- Foot of a mast that carries a swivelling arm with hoses and a cable.
- Below: a steel tube 100 wide with a 6 mm wall, its top flat over 80, covered by a 3 mm deck sheet. It can only be reached from above.
- Above: an aluminium mast 80 square, with four M8 threads in its end on a 40 square.
- Load: 100 N hanging at 1.3 m on the arm, and the arm's own 9 kg at 0.64 m. Together that is about 190 N m, in any direction, since the arm swings.
- The mast is put up complete, with its plate on.
- An earth lead with an M6 eye ends here, on bare metal.
- 30 a year, indoors.

Two sets of screws have to pass each other. Those for the mast come from below and those for the tube from above, so the plate must be wider than the mast. It is 180 x 100 and 15 thick, in aluminium.

The four M8 heads sit in counterbores 9 deep in the underside, which leaves 6 mm of metal under each head and a flat foot for the deck.

Four M6 screws go down into the tube's wall at 140 x 50. The 140 brings them clear of the mast for the key; the 50 keeps them on the tube's flat. The worst case is the arm pointing across the tube. The plate then tips over the edge of the tube's flat, and the far pair holds about 1.4 kN each, which M6 in a 6 mm steel wall takes easily.

One more M6 thread, between two of the screws, takes the earth lead. The blank is laser-cut, and its holes are milled.

The part in FreeCAD (millimetres):

```python
"""Mast plate."""

import FreeCAD as App
import Part
from FreeCAD import Vector

MAST_PLATE = (180, 100, 15)
UP = Vector(0, 0, 1)
DOWN = Vector(0, 0, -1)
CLEARANCE = {3: 3.4, 4: 4.5, 5: 5.5, 6: 6.6, 8: 9, 10: 11}
COUNTERBORE = {3: 6.5, 4: 7.5, 5: 9.5, 6: 11, 8: 14, 10: 17.5}


def screws(d, length, way, points):
    """A pattern of screws whose heads bear at the points and look along way."""
    return d, length, way, points


def row(count, pitch, middle=0):
    return [middle + (k - (count - 1) / 2) * pitch for k in range(count)]


def corners(dx, dy, z=0):
    return [Vector(x, y, z) for x in row(2, dx) for y in row(2, dy)]


def drill(part, pattern, sink=0):
    """Clearance holes, ISO 273 medium, with counterbores `sink` deep."""
    d, length, way, points = pattern
    for p in points:
        part = part.cut(Part.makeCylinder(CLEARANCE[d] / 2, length, p - way * length, way))
        if sink:
            part = part.cut(Part.makeCylinder(COUNTERBORE[d] / 2, sink, p, way))
    return part


def tap(part, pattern, beyond):
    """Threads that end `beyond` the screws' tips, through a wall."""
    d, length, way, points = pattern
    depth = length + beyond
    for p in points:
        part = part.cut(Part.makeCylinder(d / 2, depth, p - way * depth, way))
    return part


MAST_FOOT_SCREWS = screws(8, 25, DOWN, corners(40, 40, 9 - MAST_PLATE[2]))
MAST_PLATE_SCREWS = screws(6, 25, UP, corners(140, 50))
EYE_T = 1
MAST_BOND = screws(6, 8, UP, [Vector(70, 0, 0) + UP * EYE_T])  # an earth eye on bare metal


def make_mast_plate():
    width, depth, thickness = MAST_PLATE
    plate = Part.makeBox(width, depth, thickness, Vector(-width / 2, -depth / 2, -thickness))
    plate = plate.makeFillet(6, [e for e in plate.Edges if e.BoundBox.ZLength > thickness / 2])
    plate = drill(plate, MAST_PLATE_SCREWS)
    plate = drill(plate, MAST_FOOT_SCREWS, sink=10)
    plate = tap(plate, MAST_BOND, beyond=9)
    return plate


result = make_mast_plate()
Part.show(result)
```
